- Carries three motor and gearhead sets in a robot's elbow. Their shafts run rigidly coupled to three pinions about 0.7 m ahead, on the same centres.
- It lies in a 168 mm bore, on a shoulder with M5 threads at 74 mm radius, at 56, 126, 215, 270 and 325°. Ahead of the shoulder, 36 mm of bore is free.
- Gearhead centres from the bore's axis: 62.5 mm at 90°, 60 mm at 22°, 53.75 mm at 158°.
- Each gearhead has a pilot 32 mm in diameter and 4 mm high, and four M4 threads on a 42 mm circle, at 45° to the datum axes. It comes in from behind.
- Each set weighs 2.45 kg; its shaft gives up to 24 N m.
- Purge air, 280 l/min, must pass; the shoulder is open at (−22, −38) and (28, 41.5).
- 300 a year.

What matters is that three shafts line up with three distant pinions. One plate lets me bore all three 32 mm pilots in a single set-up, which a deep seat in the elbow would make awkward.

It is a disc of 6061-T6, turned to 167.86 mm, so it slides into the 168 mm bore with 0.07 mm all round. At 10 mm thick it supports the whole 4 mm pilot and takes screws from the front. The reaction is modest: 24 N m on a 42 mm circle is 24 ÷ 0.021 ÷ 4 ≈ 290 N at each M4 screw.

The gearhead holes are 4.5 mm and the five mounting holes 5.5 mm, so the pilots centre the gearheads and only the screws set the plate's angle. M5 screws leave 0.25 mm of play at 74 mm radius, so the shaft at 62.5 mm can sit 0.25 × 62.5 ÷ 74 ≈ 0.21 mm off its pinion, besides the 0.07 mm in the bore. The couplings are rigid, but the long shafts give: a 20 × 2 mm steel tube (I ≈ 4,640 mm⁴), held stiffly at ends 600 mm apart, bends 0.28 mm under 12 × 210,000 × 4,640 × 0.28 ÷ 600³ ≈ 15 N. That puts 15 × 0.3 = 4.5 N m on each end, about 27 N/mm² in a 12 mm shaft, so the plate needs no dowel.

Two 18 mm holes over the open places let the purge air through. Together they give about 510 mm², and the air passes at roughly 9 m/s.

Aluminium keeps this moving mass low and needs no paint inside the dry room.

CAD program (CadQuery, mm):

```python
"""Motor plate."""

import math
import cadquery as cq


def polar(radius, angle):
    return (radius * math.cos(math.radians(angle)), radius * math.sin(math.radians(angle)))


def circle_of(diameter, count, start=0.0):
    return [polar(diameter / 2, start + 360 * k / count) for k in range(count)]


CLEAR = {3: 3.4, 4: 4.5, 5: 5.5, 6: 6.6, 8: 9, 10: 11, 12: 13.5}
SLIP = 0.07
LEAD = 0.5
GEARHEAD = dict(pilot=32, circle=42)
MOTOR_PLATE = 168
MOTOR_PLATE_T = 10
MOTOR_PLATE_HOLES = [polar(74, a) for a in (56, 126, 215, 270, 325)]
AIR_WAY, AIR_WAYS = 18, [(-22, -38), polar(50, 56)]  # purge air passes the motor plate
SPUR = 1.25
TRAINS = {4: dict(pinion=17, ring=83, angle=90),
          5: dict(pinion=18, ring=78, angle=22),
          6: dict(pinion=20, ring=66, angle=158)}

plate = (
    cq.Workplane("XY")
    .circle(MOTOR_PLATE / 2 - SLIP)
    .extrude(MOTOR_PLATE_T)
    .edges("%CIRCLE")
    .chamfer(LEAD)
    .faces(">Z")
    .workplane()
    .pushPoints(MOTOR_PLATE_HOLES)
    .hole(CLEAR[5])
    .pushPoints(AIR_WAYS)
    .hole(AIR_WAY)
)

for train in TRAINS.values():
    at = polar(SPUR * (train["pinion"] + train["ring"]) / 2, train["angle"])
    holes = [(at[0] + x, at[1] + y) for x, y in circle_of(GEARHEAD["circle"], 4, 45)]
    plate = (
        plate
        .pushPoints([at])
        .hole(GEARHEAD["pilot"])
        .pushPoints(holes)
        .hole(CLEAR[4])
    )

result = plate
```
